The door gasket of a vacuum oven needs a flat seat round the chamber's mouth, which must also stiffen the mouth. Four equal pieces make it up. Each covers one corner, from the middle of one side to the middle of the next, and the same piece has to fit all four corners.

All sizes are centred on the mouth; y counts back from the cabinet's front face.

- Chamber wall, outside: 425 x 362, corner radius 43.
- Gasket: rests at y -0.5. Its outer bead bears 3 mm outside the wall, and its folded lip reaches about 12 mm out.
- Painted front panel, y 0 to 1.2: opening 462 x 399, corner radius 61.5. Hot metal must not touch it.
- Heaters begin at y 9.
- The chamber stands on stainless steel legs, which reach from the cabinet's floor, 256 mm below the mouth's middle, to 90 mm below it.

Air presses the glass door pane on the gasket with 17 kN, and the chamber's walls inward with 0.101 MPa, at up to 260 °C. Yearly need: 6,000 pieces.

I cut each quarter from 6 mm stainless steel 304 by laser. Quarters nest on the sheet, where a whole ring would leave its middle as scrap. A flat piece can also be turned over, so one shape fits left and right corners.

- **Width 16 mm.** The ring reaches from the wall to 2.5 mm short of the painted panel. The whole lip therefore has metal behind it. At 260 °C the ring's top rises 287 x 0.000017 x 240 = 1.2 mm above the legs, and the legs, about half as warm, add 166 x 0.000017 x 120 = 0.3 mm. That leaves 2.5 - 1.5 = 1 mm free above the hot ring. At 17 mm wide, the ring would use up its whole gap and could touch the paint.
- **Thickness 6 mm.** In 5 mm sheet, the narrower ring would be 17% less stiff than one 17 mm wide. 6 mm makes up for it: 6 x 16³ = 24,576, against 5 x 17³ = 24,565. The ring's back lies at y 5.5, which is 3.5 mm clear of the heaters.
- **Gasket load.** If the outer bead, about 1,519 mm long, took it all: 17,000 / 1,519 = 11 N/mm. At 3 mm from the wall this gives 6 x 11 x 3 / 6² = 5.5 MPa.
- **Stiffness.** The larger load comes from the walls, which air bends inward at the open mouth. I expect about 90 MPa, still to be tested.
- **Joints.** The quarters must act as one closed ring, so their butt welds go right through. They are dressed flush, because a ridge would lift the gasket.

The part in FreeCAD (millimetres):

```python
"""Seat ring. A quarter of the ring: each is laid on its corner of the chamber as welded, and butt welded to the next.

Drawn flat: x runs across the mouth and y up it, both from its middle; z = 0 is the middle of the thickness, 2.5 mm behind the cabinet's front face.
"""

import FreeCAD as App
import Part
from FreeCAD import Vector

CHAMBER_W = 419
CHAMBER_H = 356
CHAMBER_R = 40
WALL = 3
SEAT = 19  # stays clear of the painted panel when hot
SEAT_T = 6


def around_chamber(margin):
    return CHAMBER_W + 2 * margin, CHAMBER_H + 2 * margin, CHAMBER_R + margin


def quarter(width, height, radius):
    box = Part.makeBox(width / 2, height / 2, SEAT_T, Vector(0, 0, -SEAT_T / 2))
    corner = Vector(width / 2, height / 2, 0)
    edges = [e for e in box.Edges if e.CenterOfMass.distanceToPoint(corner) < 0.01]
    return box.makeFillet(radius, edges)


ring = quarter(*around_chamber(SEAT)).cut(quarter(*around_chamber(WALL)))

result = ring
Part.show(result)
```
